Farmers change spray tips in the field with gloves on. This part holds the tip on a drone's nozzle and is what they turn.

Datum is the underside of a plate with a 20 mm hole. An M20 x 1.5 stem hangs through it and ends 14.5 mm below. It belongs to a nozzle body with a shoulder on top of the plate, and nothing else holds that body down. Under the stem come a gasket, 2 mm when squeezed from 2.5, then the tip's flange, then a cup 18.2 mm across and 8 mm tall that keeps the tip from turning. The cup's underside must end up 20 mm below the plate. The tip's 10.6 mm nose passes through the cup and ends at 25.5 mm; its 110° fan must stay clear.

Pressure is 4 bar, the liquids are pesticides. 160,000 pieces a year.

One cap can do two jobs: clamp the nozzle body to the plate and squeeze the gasket. Its rim runs up against the plate, and its floor then stands exactly 20 mm below. The gasket gets its 0.5 mm of squeeze however hard the user turns.

The liquid's push is small: 4 bar on a 15 mm seal is 71 N. The hand pulls harder once the rim is on the plate: a hard turn of 3 N·m, with the usual friction factor of 0.2, gives 3 / (0.2 × 0.02) = 750 N. A wall of about 3 mm round the thread has a section of some 210 mm², so it sees under 4 MPa, where acetal yields at about 60. It is ample.

The floor is 2.5 mm thick with a 12 mm opening. The tip's nose stands 3 mm proud of it, so the fan starts below the cap. The cup, at 18.2 mm, drops in through the thread.

Eight wings, 36 mm across, give a gloved hand its grip. Acetal takes up little water and runs smoothly on a thread. The cap is moulded, then bored and threaded, so no unscrewing core is needed. Orange makes it easy to find.

The part in build123d (millimetres):

```python
"""Nozzle cap. Z points up from the top of the plate, which is 8 thick, so the datum, its underside, is at Z = -8."""

from math import cos, pi, radians, sin, tan
from build123d import *

DRAFT = 1
NOZZLE_D = 20
NOZZLE_STEM = 22.5
RING_T = 8
CAP_MOUTH = 12
HOLDER_T = 1.5
NOZZLE_FLOOR = -NOZZLE_STEM - 4 - HOLDER_T
CUT = Mode.SUBTRACT
X, Y, Z = Vector(1, 0, 0), Vector(0, 1, 0), Vector(0, 0, 1)


def slope(angle):
    return tan(radians(angle))


def facing(x=0, y=0, z=0, way=Z):
    """A work plane at a point, looking one way."""
    way = Vector(way).normalized()
    across = Y if abs(way.X) > 0.9 else X
    return Plane((x, y, z), x_dir=across - way * across.dot(way), z_dir=way)


def outline(on, points, corner=0):
    """A closed sketch through points."""
    face = Face(Wire.make_polygon([(u, v, 0) for u, v in points]))
    face = face if face.normal_at().Z > 0 else Face(Wire.make_polygon([(u, v, 0) for u, v in reversed(points)]))
    return on * (face.fillet_2d(corner, face.vertices()) if corner else face)


def panel(on, width, height, corner):
    return outline(on, [(u * width / 2, v * height / 2) for u, v in ((-1, -1), (1, -1), (1, 1), (-1, 1))], corner)


def feature(solid, on, mode):
    """Adds or cuts a feature on one work plane, or as a pattern on several."""
    add([solid.transform_shape(plane.reverse_transform) for plane in (on if isinstance(on, list) else [on])], mode=mode)


def turned(profile, on=Plane.XY, mode=Mode.ADD, arc=360):
    """Revolves a profile of (radius, height) about the plane's normal."""
    feature(Solid.revolve(Face(Wire.make_polygon([(r, 0, z) for r, z in profile])), arc, Axis.Z), on, mode)


def peg(on, diameter, length, draft=0, mode=Mode.ADD):
    """A round boss that narrows away from its plane."""
    turned([(0, 0), (diameter / 2, 0), (diameter / 2 - length * slope(draft), length), (0, length)], on, mode)


def bore(on, diameter, depth, draft=0):
    peg(on, diameter, depth, draft, CUT)


def pad(on, width, height, corner, length, draft=0, mode=Mode.ADD):
    """A rounded block that narrows away from its plane."""
    foot, less = panel(Plane.XY, width, height, corner), length * slope(draft)
    head = panel(facing(z=length), width - 2 * less, height - 2 * less, corner and max(corner - less, 0.3))
    feature(Solid.make_loft([foot.outer_wire(), head.outer_wire()], ruled=True) if draft else Solid.extrude(foot, Z * length), on, mode)


floor = NOZZLE_FLOOR
with BuildPart() as cap:
    waist = -RING_T - 10
    pad([Plane((0, 0, waist), x_dir=(cos(k * pi / 4), sin(k * pi / 4), 0), z_dir=way) for k in range(4) for way in (Z, -Z)], 42, 3.6, 0, 13, DRAFT)
    turned([(0, floor - 1.5), (14, floor - 1.5), (17, floor + 3), (18, waist), (17.4, -RING_T - 4), (14.5, -RING_T - 1), (0, -RING_T - 1)], mode=Mode.INTERSECT)
    turned([(0, floor - 2.5), (12.7, floor - 2.5), (13.1, waist), (12.9, -RING_T), (0, -RING_T)])
    bore(facing(z=floor), NOZZLE_D, 30)
    bore(facing(z=floor - 2.5), CAP_MOUTH, 2.5)

result = cap.part
```
